This is the floor of a 100 mm wide sumo robot, and everything else is fixed to it. Take the floor's top as z = 0, with the wheel axle 5 mm above y = 0 and the front towards -y. Two motor clamps need M2 screws at x ±20, y ±9.2, and the wheels' inner faces stand at x ±24.8, with tyres of 16 mm radius. Infrared sensors need M3 screws at (±12.25, -57.3) and at x ±43, y -27.45 and -51.95. A line sensor under each side of the slope sends three 1.1 mm wires up through the floor, between x ±32 and ±39 at y -57.3. Three M3 standoffs, 5.5 mm across corners, stand at (±44.4, -57.8) and (0, 12.3), leaning 4.1° forward. From y = -61.3 a blade 100 mm long is bonded at 22.5° downwards, over some 15 mm of slope; its edge, 8.2 mm below the floor's top, takes 100 N rearwards. Use is indoors, 600 a year, and weight low down helps grip.

The floor and the blade's slope can be one piece, so I cut a T-shaped plate from 1.9 mm DC01 steel and bend its front down by 22.5°. A 16.5 mm ramp backs the blade. The tail is 48.6 mm wide, which leaves 0.5 mm to each wheel's inner face.

The weakest line runs across the tail through the clamp holes and the slots beside them, where 21 mm of width remains. There 100 N on an 8 mm lever gives 63 MPa, less than half of DC01's lowest yield of 140 MPa.

The front sensor holes end 1.5 mm from the start of the bend, so they are drilled after folding. The standoffs lean, and on a flat floor each would touch along one edge only. I mill 6 mm spot faces at 4.1°, on which a standoff sits flat however it is turned. Slots beside the clamp holes, three chevrons and a 12.6 x 2.5 mm slot on each side for the line sensors' wires are cut with the outline. The wire slots end 2 mm from the bend and may pull a little in the fold, but 1.1 mm wires have room to spare there. Powder coat protects the steel, except under the blade, where the bond needs bare metal.

The part in CadQuery (millimetres):

```python
"""Base."""

import math
import cadquery as cq

SIDES = (1, -1)  # the robot's left is +x, its right -x
M2_CLEAR, M3_CLEAR = 2.2, 3.4
SINK_D = 6.3
BASE_T, BASE_W, BASE_REAR, BASE_CORNER = 1.9, 98, -17.8, 4.5
TAIL_W, TAIL_END, TAIL_ROOT_R = 48.6, 15.5, 1
BEND_Y, BEND_R, RAMP_ANGLE, RAMP_L = -61.3, 2, 22.5, 16.5
CLAMP_X, CLAMP_SPAN = 20, 18.4
ADJUST_SLOT_X, ADJUST_SLOT_L = (4.9, 14.6), 5.8
CHEVRON_Y, CHEVRON_PITCH, CHEVRONS = -15.5, 10, 3
CHEVRON_W, CHEVRON_SIDE, CHEVRON_DROP, CHEVRON_R = 10.6, 5, 5, 2.5
WIRE_SLOT_X, WIRE_SLOT_Y, WIRE_SLOT_L, WIRE_SLOT_W = 33.7, -57.3, 12.6, 2.5
RAMP_SLOTS = ((30.4, 9, 2, 7.2), (40.5, 13.6, 7, 2))  # x, way down the ramp, width, length
RAMP_HOLE_X, RAMP_HOLE_DOWN, RAMP_HOLE_D = 40.4, (4.3, 9.3), 2.5
POST_X, FRONT_POST_Y = 44.4, -57.8
SIDE_SENSOR_X, SIDE_SENSOR_Y, FRONT_SENSOR_Y = 43, -39.7, -57.3
COVER_POST_Y = -56.8
COVER_TAIL_POST_Y = 13.1
FRONT_POST_L = 20
TAIL_POST_L = 25
POST_SPAN = COVER_TAIL_POST_Y - COVER_POST_Y
COVER_RAKE = math.degrees(math.atan((TAIL_POST_L - FRONT_POST_L) / POST_SPAN))
TAIL_POST_Y = FRONT_POST_Y + math.hypot(POST_SPAN, TAIL_POST_L - FRONT_POST_L)
SEAT_D, HEAD_SEAT_D, SEAT_DEPTH = 6, 7, 0.2  # spot faces in the base, square to the standoffs
SENSOR_SPAN = 24.5


def mirrored(points):
    return [(s * x, y) for x, y in points for s in SIDES]


def row(count, pitch):
    return [(k - (count - 1) / 2) * pitch for k in range(count)]


RAMP_TANGENT = (BEND_R + BASE_T) * math.tan(math.radians(RAMP_ANGLE / 2))
FRONT_SENSOR_HOLES = mirrored([(SENSOR_SPAN / 2, FRONT_SENSOR_Y)])
SIDE_SENSOR_HOLES = mirrored([(SIDE_SENSOR_X, SIDE_SENSOR_Y + y) for y in row(2, SENSOR_SPAN)])
CLAMP_HOLES = mirrored([(CLAMP_X, y) for y in row(2, CLAMP_SPAN)])
RAMP_HOLES = mirrored([(RAMP_HOLE_X, -down) for down in RAMP_HOLE_DOWN])


def chevron():
    half = CHEVRON_W / 2
    return (
        cq.Workplane("XY")
        .polyline([(-half, 0), (-half, -CHEVRON_SIDE), (0, -CHEVRON_SIDE - CHEVRON_DROP), (half, -CHEVRON_SIDE), (half, 0), (0, -CHEVRON_DROP)])
        .close()
        .extrude(-BASE_T)
        .edges("|Z")
        .filter(lambda e: abs(e.Center().x) < 0.01)
        .fillet(CHEVRON_R)
    )


def base_floor():
    """The flat of the base, up to the start of its bend, with all that the laser cuts in it."""
    front, mark = BEND_Y + RAMP_TANGENT, chevron()
    tail = (
        cq.Workplane("XY")
        .moveTo(0, (TAIL_END + BASE_REAR) / 2)
        .rect(TAIL_W, TAIL_END - BASE_REAR)
        .extrude(-BASE_T)
        .edges("|Z and >Y")
        .fillet(BASE_CORNER)
    )
    roots = cq.selectors.BoxSelector(
        (-TAIL_W / 2 - 0.1, BASE_REAR - 0.1, -BASE_T), (TAIL_W / 2 + 0.1, BASE_REAR + 0.1, 0)
    )
    floor = (
        cq.Workplane("XY")
        .moveTo(0, (front + BASE_REAR) / 2)
        .rect(BASE_W, BASE_REAR - front)
        .extrude(-BASE_T)
        .edges("|Z and >Y")
        .fillet(BASE_CORNER)
        .union(tail)
        .edges("|Z")
        .edges(roots)
        .fillet(TAIL_ROOT_R)
        .pushPoints(mirrored([(x, y) for x in ADJUST_SLOT_X for y in row(2, CLAMP_SPAN)]))
        .slot2D(ADJUST_SLOT_L, M2_CLEAR)
        .cutBlind(-BASE_T)
        .pushPoints(CLAMP_HOLES)
        .hole(M2_CLEAR)
        .pushPoints(SIDE_SENSOR_HOLES + FRONT_SENSOR_HOLES)
        .hole(M3_CLEAR)
        .pushPoints(mirrored([(WIRE_SLOT_X, WIRE_SLOT_Y)]))
        .slot2D(WIRE_SLOT_L, WIRE_SLOT_W)
        .cutBlind(-BASE_T)
    )
    for k in range(CHEVRONS):
        floor = floor.cut(mark.translate((0, CHEVRON_Y - k * CHEVRON_PITCH, 0)))
    return floor


def base_ramp():
    """The ramp from the end of the bend on; y = 0 is where its top face would meet the floor's."""
    ramp = (
        cq.Workplane("XY")
        .moveTo(0, -(RAMP_L + RAMP_TANGENT) / 2)
        .rect(BASE_W, RAMP_L - RAMP_TANGENT)
        .extrude(-BASE_T)
        .pushPoints(RAMP_HOLES)
        .hole(RAMP_HOLE_D)
    )
    for x, down, width, length in RAMP_SLOTS:
        ramp = ramp.pushPoints(mirrored([(x, -down)])).rect(width, length).cutBlind(-BASE_T)
    return ramp


def post_cut(profile, x, y):
    """A turned cutter, its z = 0 on the standoff's seat, raked as the standoff is."""
    return (
        cq.Workplane("XZ")
        .polyline(profile)
        .close()
        .revolve(360, (0, 0), (0, 1))
        .rotate((0, 0, 0), (1, 0, 0), COVER_RAKE)
        .translate((x, y, -SEAT_DEPTH))
    )


front = BEND_Y + RAMP_TANGENT
bend = (
    cq.Workplane("XZ", origin=(0, front, 0))
    .moveTo(0, -BASE_T / 2)
    .rect(BASE_W, BASE_T)
    .revolve(RAMP_ANGLE, (0, -BASE_T - BEND_R), (1, -BASE_T - BEND_R))
)
ramp = base_ramp().rotate((0, 0, 0), (1, 0, 0), RAMP_ANGLE).translate((0, BEND_Y, 0))
base = base_floor().union(bend).union(ramp)

# a standoff seats flat on these however it is turned
seat = [(M3_CLEAR / 2, 0), (SEAT_D / 2, 0), (SEAT_D / 2, BASE_T), (0, BASE_T)]
sunk_head = [
    (0, -2 * BASE_T),
    (SINK_D / 2, -2 * BASE_T),
    (SINK_D / 2, -BASE_T),
    (M3_CLEAR / 2, -BASE_T + (SINK_D - M3_CLEAR) / 2),
]
head_z = 2 * SEAT_DEPTH - BASE_T
tail_head = [
    (0, head_z - BASE_T),
    (HEAD_SEAT_D / 2, head_z - BASE_T),
    (HEAD_SEAT_D / 2, head_z),
    (M3_CLEAR / 2, head_z),
]
for s in SIDES:
    base = base.cut(post_cut(sunk_head + seat, s * POST_X, FRONT_POST_Y))
base = base.cut(post_cut(tail_head + seat, 0, TAIL_POST_Y))

result = base
```
